In a small oil lamp, this part carries the wick tube over the open filler and can be lifted out for filling. 2,000 a year.

- It sits in a round recess, 14.6 mm across and 0.7 mm deep, over a 12 mm throat.
- A clamping ring with a flat face, 12.5 mm inside and wider than the recess outside, screws down from above. It must bear on this part, not on the recess's rim.
- The wick tube stands upright in the centre: 8 x 4 mm outside, with 1.7 mm corner radii. It is joined for good.
- The tube must always face the same way. A 3 mm round pocket helps: its centre is 6.9 mm from the recess's centre, in line with the tube's 8 mm width, and its floor is 0.2 mm below the recess's.
- Air must seep into the tank as the oil is used.
- Temperature about 90 °C; lamp oil.

The outline does the locating, so a flat piece is enough. I laser-cut it from 1 mm C260 brass sheet, which needs no die.

At 1 mm it stands 0.3 mm above the 0.7 mm recess, so the clamping ring always lands on it. The 14.4 mm diameter leaves 0.1 mm all round and still covers the 12 mm throat by 1.2 mm.

A round lug, 2.7 mm across and centred 6.9 mm out, drops into the 3 mm pocket. With 0.15 mm of play there and 0.1 mm at the rim, the tube can turn by about 2 degrees either way. The lug's underside is level with the disc's, which leaves the pocket's lowest 0.2 mm open as a path for air.

The slot is 8.2 x 4.2 mm with 1.8 mm corners. That is a 0.1 mm gap on each side of the tube, which silver solder fills.

CAD program (CadQuery, mm):

```python
"""Burner disc."""

import cadquery as cq

LUG_AT = 6.9
SOLDER_GAP = 0.1
DISC_D, DISC_T, LUG_W = 14.4, 1, 2.7
TUBE_W = 8
TUBE_B = 4
TUBE_R = 1.7

tube_hole = (
    cq.Workplane("XY")
    .rect(TUBE_W + 2 * SOLDER_GAP, TUBE_B + 2 * SOLDER_GAP)
    .extrude(DISC_T)
    .edges("|Z")
    .fillet(TUBE_R + SOLDER_GAP)
)

lug = cq.Workplane("XY").center(LUG_AT, 0).circle(LUG_W / 2).extrude(DISC_T)

result = (
    cq.Workplane("XY")
    .circle(DISC_D / 2)
    .extrude(DISC_T)
    .union(lug)
    .cut(tube_hole)
)
```
